- Holds a 5 kV pin inside a connector's shield tube and is part of the vacuum wall.
- Datum: the air end. Sizes in mm.
- Plug, IEC 60498: needs this end 6.6 outside and 4.9 inside, 16 deep, coaxial.
- Shield tube: bore 6.7 from 14.95 to 21.05, where it is joined gas-tight; it widens to 8.1 on either side and ends at 28.75.
- Pin: 2.1 across, with a shoulder at 30.75; it goes in from the air end and must be guided.
- A metal washer, 4.4 across, closes the far end at 32.75. Its hub, 2.4 across, reaches back to the pin's shoulder.
- Surface path from live metal to tube: at least 20 in air, 10 in vacuum.
- 450 °C bakes, 100 of them, at 1e-10 mbar.
- 200 needed yearly.

Alumina withstands the voltage and the bake, and takes a metallised coat for brazing. The blank is pressed isostatically, machined green and fired. Firing shrinkage varies too much for a coaxial jack, so the body, well and ends are ground afterwards and the fine bores opened with diamond drills.

The 6.6 body runs to 21.75, just past the joint. Past the well, a 2.2 bore leaves 2.2 of wall, so 5 kV makes about 2.3 kV/mm on average and 5 / (1.1 × ln 3) = 4.1 kV/mm at the bore, where it peaks; alumina withstands both. The same bore guides the pin with 0.1 of play.

Beyond the body a nose of 5 runs to the washer. It stands 1.55 clear of the tube and gives about 12 of surface path in vacuum. In air, the deep well and the outside together give over 30. A 0.6 radius eases the shoulder and 0.5 the well's corner.

In the nose's end a recess, 2.6 across and 2.6 deep, takes the hub with room to spare, so the washer seats on the end face.

The part in build123d (millimetres):

```python
"""Inner insulator. z = 0 is the air end. stock: left on body, air end and all bores, end_stock on the nose's end; these are ground."""

from build123d import *

BREAK = 0.1  # broken edges
LAND_TO = 23.5
NOSE_D, NOSE_TO = 5, 34.5
TUBE_D, TUBE_AT, TUBE_BORE = 6.6, 1.75, 2.2
WELL_D, WELL_DEPTH, WELL_R = 4.9, 16, 0.5  # takes the plug's insulator
SHOULDER_R = 0.6
TUBE_L, BODY_L = NOSE_TO - TUBE_AT, LAND_TO - TUBE_AT
STEM_TO = 32.5
HUB_L = NOSE_TO - STEM_TO
HUB_ROOM_D, HUB_ROOM_DEPTH = 2.6, HUB_L + 0.6  # in the ceramic's nose
UP = (Align.CENTER, Align.CENTER, Align.MIN)


def rims(builder, *places):
    """The circular edges at the given (diameter, z)."""
    circles = builder.edges().filter_by(GeomType.CIRCLE)
    return [e for e in circles for d, z in places if abs(2 * e.radius - d) + abs(e.arc_center.Z - z) < 0.001]


stock = 0
end_stock = 0

body, well, bore = TUBE_D + 2 * stock, WELL_D - 2 * stock, TUBE_BORE - 2 * stock
end = TUBE_L + end_stock
with BuildPart() as tube:
    Cylinder(NOSE_D / 2, end, align=UP)
    with Locations((0, 0, -stock)):
        Cylinder(body / 2, BODY_L + stock, align=UP)
        Cylinder(well / 2, WELL_DEPTH, align=UP, mode=Mode.SUBTRACT)
    with Locations((0, 0, end)):
        CounterBoreHole(bore / 2, HUB_ROOM_D / 2 - stock, HUB_ROOM_DEPTH + end_stock)
    fillet(rims(tube, (NOSE_D, BODY_L)), SHOULDER_R)
    fillet(rims(tube, (well, WELL_DEPTH - stock)), WELL_R)
    chamfer(rims(tube, (body, -stock), (well, -stock)), BREAK + 2 * stock)
    chamfer(rims(tube, (body, BODY_L)), BREAK + stock)
    chamfer(rims(tube, (NOSE_D, end)), BREAK + end_stock)

result = tube.part
```
